Please design the core of a rubber-covered nip roller for our sheet separator. The same core serves the pull nip and the burst nip, so we need 240 a year.

A 10 mm layer of rubber is cured onto it, 600 mm long and 80 mm across when finished. The roller is turned only by the driven roller under it, at up to 212 rpm, and can rise by 8 to 11 mm to open the nip. It turns on a standing axle, 24 mm thick, with a 6804 bearing (20 × 32 × 7 mm) flush with each end.

The burst nip sets the load. A 40 mm air cylinder at 6 bar gives 754 N, which a 60:80 mm lever turns into 565 N, spread along the face. The nip must grip evenly across the full width.

Outside diameter and length follow from the rubber, so what is left to choose is the material and the wall. The roller is lifted whenever the nip opens and is spun up by friction alone, so it should be light. In aluminium the core weighs 3.5 kg; in steel it would be about 10 kg.

Stiffness decides whether the nip grips evenly. With a 60 mm outside and a 29 mm bore, 565 N along the face bends the core by 5 × 565 × 593³ / (384 × 69,000 × 601,000) = 0.04 mm, which the rubber takes up easily.

The bore clears the axle by 2.5 mm all round. It also leaves a shoulder 1.5 mm high behind each bearing, so the 7 mm deep seats set the bearings' places without spacers. The seats are bored 0.02 mm under 32 mm: the axle stands still and the outer rings turn, so a loose ring would creep in the aluminium.

The part is a tube, faced and bored at both ends.

CAD program (build123d, mm):

```python
"""Upper roller core."""

import math
from build123d import *

X, Y, Z = Vector(1, 0, 0), Vector(0, 1, 0), Vector(0, 0, 1)
NEAR, FAR = SIDES = (-1, 1)
CUT = Mode.SUBTRACT
SEAT = 0.02
FACE = 600
UPPER_CORE = 60


def on(at, way=Z, x=None):
    """A place at a point, with its own z along way."""
    way = Vector(way)
    return Location(Plane(at, x or (Y if abs(way.X) > 0.01 else X), way))


def outline(corners):
    """A sketch inside corners (u, v) or (u, v, radius)."""
    points, turns, edges = [Vector(*c[:2]) for c in corners], [], []
    for k, (point, corner) in enumerate(zip(points, corners)):
        radius = corner[2] if len(corner) > 2 else 0
        if not radius:
            turns.append([point])
            continue
        back, ahead = (points[k - 1] - point).normalized(), (points[(k + 1) % len(points)] - point).normalized()
        half = math.acos(back.dot(ahead)) / 2
        reach, rise = radius / math.tan(half), radius / math.sin(half) - radius
        turns.append([point + back * reach, point + (back + ahead).normalized() * rise, point + ahead * reach])
    for turn, following in zip(turns, turns[1:] + turns[:1]):
        if len(turn) == 3:
            edges.append(Edge.make_three_point_arc(*turn))
        if (following[0] - turn[-1]).length > 1e-6:
            edges.append(Edge.make_line(turn[-1], following[0]))
    return Face(Wire(edges))


def rods(d, starts, way, length, mode=Mode.ADD):
    with Locations(*[on(start, way) for start in starts]):
        Cylinder(d / 2, length, align=(Align.CENTER, Align.CENTER, Align.MIN), mode=mode)


def holes(d, mouths, way, depth):
    rods(d, mouths, way, depth, CUT)


def turned(profile, mode=Mode.ADD):
    """Revolves corners (radius, z) about z."""
    revolve(Plane.XZ * outline(profile), Axis.Z, mode=mode)


def stepped(start, steps, bore=0, edge=0.5):
    """A shaft or bush along z from start: steps are (diameter, z at which it ends); both ends are chamfered by edge, or left square if it is 0."""
    profile, z = [], start
    for d, end in steps:
        profile += [(d / 2, z), (d / 2, end)]
        z = end
    foot, head = profile[0][0], profile[-1][0]
    if edge:
        profile = [(foot - edge, start), (foot, start + edge), *profile[1:-1], (head, z - edge), (head - edge, z)]
    turned([(bore / 2, start), *profile, (bore / 2, z)])


with BuildPart() as core:
    stepped(-FACE / 2, [(UPPER_CORE, FACE / 2)], bore=29, edge=0)
    for side in SIDES:
        holes(32 - SEAT, [(0, 0, side * FACE / 2)], Z * -side, 7)  # housing seat 6804

result = core.part
```
